Inside a universal joint sits a 10 mm steel cube. Your pin goes through its reamed 5 H7 hole and forms two of the joint's four journals. It must slide in by hand and be turned into line, because a 3 mm dowel is then pressed through the cube at right angles, across the pin's middle, and holds it.

On each side the pin runs in a lined bush, 4 mm bore and 3 mm long, which starts 5.05 mm from the cube's centre. The fork that holds the bushes is 17 mm in diameter, and the pin may not stand out of it. The fork's holes are 5.5 mm, and the bushes are pressed into them once the pin is in the cube. Each journal carries up to 740 N, pulsating with the player's foot, for as many as 20 million strokes. There is no lubrication beyond the lining. 6,000 pins a year.

A straight 4 mm pin would keep only 0.4 mm beside the dowel's hole. So the middle is 5 mm, which leaves 0.9 mm each side of a 3.2 mm cross hole, and the ends step down to 4 mm for the bushes.

The middle is ground to 4.99 mm, so it slides into the cube and can be turned until the holes line up. The 0.2 mm of room in the cross hole lets the dowel pass. Short cones join the diameters just inside the cube.

With 740 N acting up to 1.65 mm from the step, the journals see about 200 MPa. C45 is hardened to 50 HRC for that and for wear, then ground to 3.99 mm and blackened, which adds next to nothing to the fits. At 16.2 mm long, the pin stays inside the 17 mm fork even when it is off centre. The fork is round, so level with the rim of the pin's flat ends its surface is 8.31 mm from the middle. The room round the dowel and beside the cube lets the pin shift by 0.15 mm. A pin 16.6 mm long would fit only while centred, and its rim would stand out by 0.14 mm when shifted. This one then reaches 8.25 mm, so its length may err only downward. The price is some bearing length: with the pin shifted, the outermost 0.3 mm of one 3 mm bush has no full journal in it.

The model, in CadQuery:

```python
"""Cross pin."""

import cadquery as cq

YOKE_D = 17
BLOCK = 10
CROSS_PIN = 5
BAR_BUSH = (4, 5.5, 3)

TRUNNION_R, CROSS_PIN_END = BAR_BUSH[0] / 2 - 0.005, YOKE_D / 2 - 0.4  # its ends run in the bushes, and stay inside the round fork when the pin shifts by 0.15
CROSS_PIN_R = CROSS_PIN / 2 - 0.005  # g6, ground: it slides into the block and turns until its hole lines up; the dowel then holds it
CROSS_PIN_HALF = [
    (0, CROSS_PIN_END),
    (TRUNNION_R - 0.2, CROSS_PIN_END),
    (TRUNNION_R, CROSS_PIN_END - 0.2),
    (TRUNNION_R, BLOCK / 2 - 0.1),
    (CROSS_PIN_R, BLOCK / 2 - 1),
]
CROSS_PIN_PROFILE = CROSS_PIN_HALF + [(r, -z) for r, z in reversed(CROSS_PIN_HALF)]
CROSS_PIN_HOLE = 3.2  # the small pin passes through

blank = cq.Workplane("XZ").polyline(CROSS_PIN_PROFILE).close().revolve(360, (0, 0, 0), (0, 1, 0))
hole = cq.Workplane("XZ").circle(CROSS_PIN_HOLE / 2).extrude(CROSS_PIN, both=True)

result = blank.cut(hole)
```
